Two lead screws lift the gantry of a desktop food printer, one in each column. This part carries one screw's motor on the sheet-steel frame behind it. Origin: middle of the motor's face, z upward, y to the rear; mm.
- The motor hangs below with its shaft up: NEMA 17, 42.3 square, four M3 on 31, pilot 22.
- The frame's front is the plane y 25. It has clearance holes for M3 at x 0, z 10, 16.5 and 23, and holds 3 mm spring pins at x ±14, z 16.5, driven in from behind with the bracket in place.
- Screws go in from behind the frame; a spanner can't reach the front.
- Thrust along the shaft: up to 200 N, when the gantry runs against a stop.
- The frame's side flange stands 22 from the shaft.
- On the other side, a guide rod's support is screwed to the frame's front. Its underside is at z 28, and it reaches to 17 from the shaft.
- Needed: 800 a year.

The motor's thrust acts well ahead of the frame, so bending sets the thickness. In 3 mm steel, 200 N at 23.5 mm gives 4,700 N mm. At the lowest screw hole 37 mm of width remain, and the stress is about 80 MPa. Soft DC01 may yield from 140 MPa. Sheet of 1.9 mm would see over 200 MPa.

A single bend makes the angle: a shelf on top of the motor's face and an upright 27.5 mm high against the frame. It is 40 mm wide, inside the 22 mm to the side flange, and the upright ends 0.5 mm below the rod's support.

The thick sheet also takes M3 threads directly, so no nut has to be held at the front. Two 3.1 mm holes take the frame's pins. A free 3 mm spring pin is at least 3.3 mm across, so the bracket wouldn't slip over pins already pressed in: they are driven through the frame into its holes, and spread to fill them. The pins fix the motor's place, and the three screws only clamp. The shelf has a 22.2 mm hole for the pilot and four 3.4 mm holes. After laser, brake and tapping, the bracket is zinc plated.

CAD program (CadQuery, mm):

```python
"""Z motor bracket. About the middle of the motor's face."""

import cadquery as cq

THICK = 3.04
M3 = 3
M3_CLEAR = 3.4
FRAME_Y = 146
PILOT_BORE = 22.2
Z_SCREW_Y = 121
Z_MOUNT_W = 40
Z_MOUNT_SCREWS = (10, 16.5, 23)
Z_MOUNT_H = 27.5
Z_MOUNT_PINS, Z_MOUNT_PIN_HOLE = 28, 3.1
MOTOR_S = 42.3  # side of the square flange
MOTOR_P = 31  # pitch of the four screw holes
SIDES = (-1, 1)

back = FRAME_Y - Z_SCREW_Y
bend = 2 * THICK  # outer radius of the fold

bracket = (
    cq.Workplane("YZ")
    .moveTo(-MOTOR_S / 2, 0)
    .lineTo(back - bend, 0)
    .tangentArcPoint((back, bend), relative=False)
    .lineTo(back, Z_MOUNT_H)
    .lineTo(back - THICK, Z_MOUNT_H)
    .lineTo(back - THICK, bend)
    .tangentArcPoint((back - bend, THICK), relative=False)
    .lineTo(-MOTOR_S / 2, THICK)
    .close()
    .extrude(Z_MOUNT_W / 2, both=True)
)
bracket = (
    bracket.faces("<Z")
    .workplane(origin=(0, 0, 0))
    .hole(PILOT_BORE)
    .rarray(MOTOR_P, MOTOR_P, 2, 2)
    .hole(M3_CLEAR)
)
bracket = (
    bracket.faces(">Y")
    .workplane(origin=(0, back, 0))
    .pushPoints([(0, rise) for rise in Z_MOUNT_SCREWS])
    .hole(M3)
    .pushPoints([(s * Z_MOUNT_PINS / 2, Z_MOUNT_SCREWS[1]) for s in SIDES])
    .hole(Z_MOUNT_PIN_HOLE)
)

result = bracket
```
